- Covers the tail of a tracked carrier below the deck, behind an air-cooled engine.
- Datum: rear face x = 0 (forward positive), machine's middle y = 0, ground z = 0.
- Above: a rail with its underside at z = 435. Side rails lie between y = ±360 and ±400, down to z = 395.
- Tracks: inner edges at y = ±250. They curve round x = 112, z = 214 at 110 mm radius.
- Fixing: two steel straps, 30 mm wide, at y = ±220. They will be formed to the guard and tapped M8.
- Exhaust pipe, 22 mm: mouth at x = 43, y = 114, z = 250, blowing rearward.
- Cooling: at least 400 cm² open. Ground clearance: 120 mm.
- Only its own weight, thrown stones and mud. 200 a year.

The guard must close the tail without digging in when the machine backs over a bank. I fold it into four facets with bends of 10, 10 and 15°, so that it runs forward as it goes down. It ends 87 mm in, at z = 134. The bends also stiffen the 2 mm S235 sheet, which weighs about 2 kg.

The outline follows the neighbours: 718 mm wide between the side rails, 800 mm below them, then 480 mm between the tracks, with 10 mm to spare on each side.

Air comes through 76 slots of 44 × 15 mm, about 465 cm². A 68 mm round hole faces the exhaust, with an upright drain slot beside it. Four 10 mm holes for M8 bolts leave room for a welded frame's errors.

Laser and press brake need no tooling for this shape.

The model, in CadQuery:

```python
"""Rear guard. The origin is the middle of its top edge, at x = 0, y = 0, z = 434 on the machine. x points forward, z up."""

import cadquery as cq

SIDES = (-1, 1)  # right, left
COARSE = {5: 6.5, 6: 7.5, 8: 10}  # holes that meet the welded frame
WIDTH = 800
TUBE = 40
INNER = WIDTH / 2 - TUBE  # half the width between the side rails
STRINGER_Y = 220
LID_GAP = 1
GUARD_T, GUARD_TOP, GUARD_STEP, GUARD_FACET = 2, 81, 41, 79
GUARD_BENDS = (10, 10, 15)  # degrees
GUARD_W, GUARD_CORNER, GUARD_WING = 480, 30, 40
SLOT, SLOT_PITCH, SLOT_TOP, SLOT_ROWS = (44, 15), 62, 68, (14.5, 39.5, 64.5)
EXHAUST_Y, EXHAUST_D, DRAIN_Y, DRAIN_SLOT = 114, 68, 52, (38, 14)
GUARD_BOLT = 18


def strip(width, length):
    """A flat piece of sheet: y points down the guard, z through the thickness."""
    return cq.Workplane("XY").box(width, length, GUARD_T, centered=(True, False, False))


def fold(length, angle, width):
    """The bend at the end of a flat piece, toward z."""
    return (
        cq.Workplane("XZ", origin=(0, length, 0))
        .moveTo(0, GUARD_T / 2)
        .rect(width, GUARD_T)
        .revolve(angle, (0, 2 * GUARD_T), (1, 2 * GUARD_T))
    )


def bent(place, length, angle):
    """The place of the flange behind a bend."""
    return (
        place
        * cq.Location((0, length, 2 * GUARD_T))
        * cq.Location((0, 0, 0), (1, 0, 0), angle)
        * cq.Location((0, 0, -2 * GUARD_T))
    )


wide, narrow = [SLOT_PITCH * k for k in range(-6, 7)], [SLOT_PITCH * k for k in range(-3, 4)]

top = (
    strip(2 * (INNER - LID_GAP), GUARD_TOP)
    .union(strip(WIDTH, GUARD_TOP - GUARD_STEP).translate((0, GUARD_STEP, 0)))
    .pushPoints([(u, SLOT_TOP) for u in wide])
    .slot2D(*SLOT)
    .cutThruAll()
    .pushPoints([(s * STRINGER_Y, GUARD_BOLT) for s in SIDES])
    .circle(COARSE[8] / 2)
    .cutThruAll()
)

second = (
    strip(WIDTH, GUARD_WING)
    .edges("|Z and >Y")
    .fillet(3)
    .union(strip(GUARD_W, GUARD_FACET))
    .edges(
        cq.selectors.BoxSelector(
            (-GUARD_W / 2 - 1, GUARD_WING - 1, -1),
            (GUARD_W / 2 + 1, GUARD_WING + 1, GUARD_T + 1),
        )
    )
    .fillet(GUARD_CORNER)
    .pushPoints([(u, SLOT_ROWS[0]) for u in wide] + [(u, v) for u in narrow for v in SLOT_ROWS[1:]])
    .slot2D(*SLOT)
    .cutThruAll()
)

# the facet with the openings for the exhaust and the drain
third = (
    strip(GUARD_W, GUARD_FACET)
    .pushPoints([(u, v) for u in narrow for v in SLOT_ROWS if abs(u + EXHAUST_Y) >= SLOT_PITCH])
    .slot2D(*SLOT)
    .cutThruAll()
    .pushPoints([(s * STRINGER_Y, SLOT_ROWS[1]) for s in SIDES])
    .circle(COARSE[8] / 2)
    .cutThruAll()
    .pushPoints([(-EXHAUST_Y, SLOT_ROWS[1])])
    .circle(EXHAUST_D / 2)
    .cutThruAll()
    .pushPoints([(-DRAIN_Y, SLOT_ROWS[1] - 6)])
    .slot2D(*DRAIN_SLOT, angle=90)
    .cutThruAll()
)

last = (
    strip(GUARD_W, GUARD_FACET)
    .edges("|Z and >Y")
    .fillet(8)
    .pushPoints([(u, v) for u in narrow for v in SLOT_ROWS])
    .slot2D(*SLOT)
    .cutThruAll()
)

place = cq.Location(cq.Plane(origin=(0, 0, 0), xDir=(0, -1, 0), normal=(1, 0, 0)))
sheet = cq.Workplane(obj=top.val().moved(place))
lengths, widths = (GUARD_TOP, GUARD_FACET, GUARD_FACET), (WIDTH, GUARD_W, GUARD_W)
for facet, angle, length, width in zip((second, third, last), GUARD_BENDS, lengths, widths):
    sheet = sheet.union(cq.Workplane(obj=fold(length, angle, width).val().moved(place)))
    place = bent(place, length, angle)
    sheet = sheet.union(cq.Workplane(obj=facet.val().moved(place)))

result = sheet
```
